A rotor disc turns on a ball bearing about a standing shaft, and something must stop the bearing's inner ring from moving inward along it. Taking that ring's inner face as datum, the shaft is 25 mm in diameter for 24.2 mm inward and 25.4 mm beyond; the ring is 32 mm outside, and the turning disc fills the first 15 mm inward, with a 41 mm hole round the shaft. Soil on four planting points can push sideways with 400 N, the disc is fitted after this piece, and 40 are needed a year.

The shaft's own step is only 0.2 mm high, too little to hold a bearing, so a separate stop has to be locked to it. It must fit through the disc's hole and touch only the inner ring.

I turn a sleeve 24 mm long from free-cutting steel, bored 25.1 mm, 33 mm outside. That leaves 4 mm all round to the turning disc. The 0.5 mm chamfers bring its end face down to 32 mm, level with the inner ring, so it stays off the seal and the outer ring.

A 6 mm hole for a spring pin crosses it 7 mm from the far end, 17 mm from the bearing. There the pin's middle lies 2 mm clear of the disc, and it is driven before the disc goes on. A pin no longer than the sleeve's diameter leaves nothing standing out. It bears many times the 400 N. Zinc plating keeps rust out of the joint.

CAD program (build123d, mm):

```python
"""Shaft collar. The end at z = 24 meets the bearing's inner ring; inward along the shaft is toward z = 0."""

import math
from build123d import *

ROTOR_SHAFT_D = 25
PLANES = {"x": (Plane.YZ, 1), "y": (Plane.XZ, -1), "z": (Plane.XY, 1)}  # a sketch across x has (y, z), across y (x, z), across z (x, y)
CUT = Mode.SUBTRACT


def outline(corners, bevel=False):
    """A closed sketch through (u, v) corners; a third number rounds that corner, or bevels it."""
    ends = []
    for before, corner, after in zip(corners[-1:] + corners[:-1], corners, corners[1:] + corners[:1]):
        at, size = Vector(*corner[:2]), corner[2] if len(corner) > 2 else 0
        back, on = (Vector(*before[:2]) - at).normalized(), (Vector(*after[:2]) - at).normalized()
        half = math.radians(back.get_angle(on)) / 2
        reach = size if bevel or not size else size / math.tan(half)
        ends.append((at + back * reach, at + (back + on).normalized() * (size / math.sin(half) - size) if size else at, at + on * reach))
    with BuildSketch(mode=Mode.PRIVATE) as sketch:
        with BuildLine():
            for (first, middle, last), following in zip(ends, ends[1:] + ends[:1]):
                if (last - first).length > 1e-6:
                    Line(first, last) if bevel else ThreePointArc(first, middle, last)
                if (following[0] - last).length > 1e-6:
                    Line(last, following[0])
        make_face()
    return sketch.sketch_local


def slab(across, shape, start, end, mode=Mode.ADD):
    """Extrudes a sketch or a list of corners from start to end, along an axis or a plane's normal."""
    plane, way = PLANES[across] if isinstance(across, str) else (across, 1)
    sketch = outline(shape) if isinstance(shape, list) else shape
    extrude(plane.offset(way * start) * sketch, amount=abs(end - start), dir=plane.z_dir * math.copysign(1, way * (end - start)), mode=mode)


def rounds(across, centres, d, start, end, mode=Mode.ADD):
    with BuildSketch(mode=Mode.PRIVATE) as sketch:
        with Locations(*[tuple(c) for c in centres]):
            Circle(d / 2)
    slab(across, sketch.sketch_local, start, end, mode)


def holes(across, centres, d, start=-1200, end=1200):
    rounds(across, centres, d, start, end, CUT)


def spin(section, mode=Mode.ADD):
    """Revolves (radius, z) corners about z; a third number chamfers that corner."""
    revolve(Plane.XZ * outline(section, bevel=True), axis=Axis.Z, mode=mode)


with BuildPart() as collar:
    spin([(ROTOR_SHAFT_D / 2 + 0.05, 0, 0.5), (16.5, 0, 0.5), (16.5, 24, 0.5), (ROTOR_SHAFT_D / 2 + 0.05, 24, 0.5)])
    holes("x", [(0, 7)], 6)

result = collar.part
```
